Two of these guide and tension the chain in a derailleur's cage, 200,000 a year in all. The chain has a 12.7 mm pitch, 7.75 mm rollers, 2.2 mm between its inner plates and 5.25 mm over all. The cage is laid out for 11 teeth.

Each one turns on a plain steel bush, 8 mm across and 8.2 mm long, clamped between the cage's plates. At each end of the bush sits a steel cup, 18 mm across with a 0.4 mm wall, open toward the pulley; its lip ends 1.9 mm from the pulley's middle plane. The cups should help to keep grit off the bush. The pulley must spin freely however tight the bolt is.

The chain pulls with about 40 N when the cage is jerked. Wet grit, chain oil and little care are normal.

Running on steel with hardly any lubrication points to acetal, moulded complete with its teeth. At worst the chain loads the bush with 2 x 40 N, or 80 / (8 x 7.9) = 1.3 MPa.

The hub is 7.9 mm long on an 8.2 mm bush, so 0.3 mm of end play remains however hard the bolt clamps. The bore is 8.2 mm at the middle and opens slightly outward for draft.

Eleven teeth at this pitch give a pitch circle of 45.1 mm. Less a roller, that is 37.3 mm; the root circle is 37.2 mm, so the rollers can seat. The teeth are 2 mm thick for the 2.2 mm chain and taper to 1.2 mm at the tips, which eases them between the plates.

On each side a pocket takes the cup's lip. A ring round the pocket clears the lip by 0.2 to 0.3 mm and makes a labyrinth against grit. Five curved slots in the 2.4 mm web save about 0.6 g. Both halves are alike, so the mould parts in the middle plane.

The model, in CadQuery:

```python
"""Pulley."""

from math import cos, radians, sin
import cadquery as cq

TEETH, TIP_R, ROOT_R, SEAT_R, TOOTH_T = 11, 22.5, 18.6, 5, 2  # for 1/2 x 11/128 inch chain
SLOTS, SLOT_R, SLOT_W, SLOT_ARC = 5, 13.5, 3, 42
BUSH_D = 8
HUB_L = 7.9


def polar(radius, angle):
    """The point (x, y) at a radius and an angle in degrees."""
    return radius * cos(radians(angle)), radius * sin(radians(angle))


def rims(body, *radii):
    """The circular edges of a body that have one of the radii."""
    return body.edges("%CIRCLE").filter(lambda e: any(abs(e.radius() - r) < 1e-4 for r in radii))


bore, hub, tooth = BUSH_D / 2 + 0.1, HUB_L / 2, TOOTH_T / 2
half = [(bore, 0), (bore + 0.05, hub), (6.2, hub), (6.3, 1.2), (9.2, 1.2), (9.3, hub - 0.8), (11, hub - 0.8),
        (11.3, 1.2), (15.6, 1.2), (15.8, 1.7), (17.2, 1.7), (17.8, tooth), (20, tooth), (TIP_R, tooth - 0.4)]
pulley = (
    cq.Workplane("XZ")
    .polyline(half + [(r, -z) for r, z in half[:0:-1]])
    .close()
    .revolve(360, (0, 0, 0), (0, 1, 0))
)
pulley = rims(pulley, 6.3, 9.2).fillet(0.4)
pulley = rims(pulley, 11).fillet(0.5)

seats = (
    cq.Workplane("XY")
    .polarArray(ROOT_R + SEAT_R, 180 / TEETH, 360, TEETH)
    .circle(SEAT_R)
    .extrude(hub, both=True)
)
pulley = pulley.cut(seats)

inner, outer = SLOT_R - SLOT_W / 2, SLOT_R + SLOT_W / 2
slot = (
    cq.Workplane("XY")
    .moveTo(inner, 0)
    .threePointArc(polar(inner, SLOT_ARC / 2), polar(inner, SLOT_ARC))
    .tangentArcPoint(polar(outer, SLOT_ARC), relative=False)
    .threePointArc(polar(outer, SLOT_ARC / 2), (outer, 0))
    .tangentArcPoint((inner, 0), relative=False)
    .close()
    .extrude(hub, both=True)
)
for i in range(SLOTS):
    pulley = pulley.cut(slot.rotate((0, 0, 0), (0, 0, 1), i * 360 / SLOTS))

result = pulley
```
